Design the shoe that protects the tip of a racing quadcopter's arm and serves as one of its four feet. Datum: motor axis at the arm's top face, x outward.

- The arm is 4 mm thick. Its outline has corners (x, y, radius) at (25.5, 0, 3.3), (14, ±6.2, 10), (7.5, ±12.2, 4), (0, ±10.2, 8), (-9.5, ±12.2, 3.5) and (-12.5, ±7.2, 3), then narrows to 10 mm wide at x = -21.
- The arm has a 3.2 mm hole at x = 13.5 and an 8 mm hole at the axis.
- The motor sits on top of the arm, so nothing may rise above that face.
- Four M3 motor screws come from below on a 16 mm circle at 45°. Heads are 5.7 mm across and 1.65 high. Each clamps through a brass bush 4.5 mm across and 1 mm long, which the shoe holds.
- The shoe must stay on by itself until the screws are in, and no screw head may touch the floor.
- Crashes daily, on grass and gravel. 8,000 a year.

Repeated knocks call for a soft, tough material, so this is moulded in TPU; 8,000 a year pays for the mould.

The shoe follows the arm's outline with 0.1 mm play and a wall of about 1.7 mm, and stops level with the arm's top face. A peg of 3.3 mm pressed into the 3.2 mm hole holds it until the screws are in.

Under the arm the floor is 3 mm thick, with a 2 mm foot below. Each screw head sits in a 6.3 mm well, under a 1 mm web. The web's 4.4 mm hole grips the bush, so the clamping force goes through brass. The head overlaps the bush by 0.6 mm all round and keeps the shoe on. Heads end more than 2 mm above the floor.

The foot's rounded corners are concentric with the screws, which leaves an even wall round the wells. A 6 mm centre hole drains the shaft's pocket. Walls have 1° draft, and the open end leans 4° so that the mould halves can shut there.

The model, in CadQuery:

```python
"""Motor guard."""

import math
import cadquery as cq

M3_CLEAR = 3.2
HEAD_D = 5.7
ARM_T = 4
GUARD_FLOOR = 3
FOOT_H, FOOT_SIDE, FOOT_R = 2, 20.4, 4.5  # the soft foot under each guard, on which the craft stands
Z_ARM = FOOT_H + GUARD_FLOOR
ARM_W = 10
ARM_TIP = [(25.5, 0, 3.3), (14, 6.2, 10), (7.5, 12.2, 4), (0, 10.2, 8), (-9.5, 12.2, 3.5), (-12.5, 7.2, 3), (-21, ARM_W / 2, 20)]  # about the motor's axis
MOTOR_CIRCLE = 16  # four M3, the standard 16 mm mount of the 22 mm motors
TIP_HOLE_AT = 13.5
GUARD_WALL, GUARD_PLAY, GUARD_END, SOLE_EDGE, DRAFT = 1.8, 0.1, -13, 0.8, 1
SHUT_OFF = 4  # the lean of each shoe's open end, where the mould's halves meet
PEG_D, DRAIN_D = M3_CLEAR + 0.1, 6  # the peg in the arm's tip holds the guard until its screws are in
SHOE_WEB, HEAD_ROOM, BUSH_D, BUSH_PRESS = 1, HEAD_D + 0.6, 4.5, 0.1


def polar(radius, angle):
    return radius * math.cos(math.radians(angle)), radius * math.sin(math.radians(angle))


def both_sides(half):
    """A closed list of corners from its left half."""
    return half + [(x, -y, r) for x, y, r in half[::-1] if y]


def outline(corners, grow=0, z=0):
    """The closed wire through anticlockwise corners (x, y, radius), set out by grow, at height z."""
    spots, ends = [cq.Vector(x, y, 0) for x, y, _ in corners], []
    for i, (spot, (_, _, radius)) in enumerate(zip(spots, corners)):
        come, go = (spot - spots[i - 1]).normalized(), (spots[(i + 1) % len(spots)] - spot).normalized()
        turn = math.atan2(come.cross(go).z, come.dot(go))
        if abs(turn) < 1e-6:
            continue
        out = cq.Vector(come.y + go.y, -come.x - go.x, 0).normalized()
        spot, radius = spot + out * (grow / math.cos(turn / 2)), radius and radius + grow * math.copysign(1, turn)
        reach = radius * abs(math.tan(turn / 2))
        middle = spot - out * (math.copysign(radius, turn) * (1 / math.cos(turn / 2) - 1))
        ends.append((spot - come * reach, middle, spot + go * reach))
    last = ends[-1][2]
    wire = cq.Workplane("XY", origin=(0, 0, z)).moveTo(last.x, last.y)
    for start, middle, end in ends:
        wire = wire.lineTo(start.x, start.y)
        if start != end:
            wire = wire.threePointArc((middle.x, middle.y), (end.x, end.y))
    return wire.close()


MOTOR_SCREWS = [polar(MOTOR_CIRCLE / 2, 45 + 90 * k) for k in range(4)]


def shoe(corners, end, height):
    """The outside of a soft shoe round a plate's tip: rim at z = 0, drafted downward, cut off at x = end."""
    lean = math.tan(math.radians(SHUT_OFF))
    beyond = (
        cq.Workplane("XZ")
        .polyline([(end - 20, 1), (end - lean, 1), (end + (height + 1) * lean, -height - 1), (end - 20, -height - 1)])
        .close()
        .extrude(20, both=True)
    )
    return (
        outline(corners, GUARD_PLAY + GUARD_WALL)
        .extrude(-height, taper=DRAFT)
        .faces("<Z")
        .edges()
        .fillet(SOLE_EDGE)
        .cut(beyond)
    )


GUARD_CORNERS = both_sides(ARM_TIP[:-1] + [(-21, ARM_W / 2, 0)])


def guard_body():
    foot = (
        cq.Workplane("XY", origin=(0, 0, -ARM_T - GUARD_FLOOR))
        .placeSketch(cq.Sketch().rect(FOOT_SIDE, FOOT_SIDE).vertices().fillet(FOOT_R))
        .extrude(-FOOT_H, taper=DRAFT)
    )
    return shoe(GUARD_CORNERS, GUARD_END, ARM_T + GUARD_FLOOR).union(foot)


pocket = outline(GUARD_CORNERS, GUARD_PLAY, -ARM_T).extrude(ARM_T + 1, taper=-DRAFT)

peg = (
    cq.Workplane("XY", origin=(TIP_HOLE_AT, 0, -ARM_T))
    .circle(PEG_D / 2)
    .extrude(ARM_T - 0.1)
    .faces(">Z")
    .edges()
    .chamfer(0.3)
)

guard = (
    guard_body()
    .cut(pocket)
    .faces("<Z")
    .workplane(origin=(0, 0, 0))
    .pushPoints(MOTOR_SCREWS)
    .cboreHole(BUSH_D - BUSH_PRESS, HEAD_ROOM, Z_ARM - SHOE_WEB)
    .faces("<Z")
    .workplane(origin=(0, 0, 0))
    .hole(DRAIN_D)
    .union(peg)
)

result = guard
```
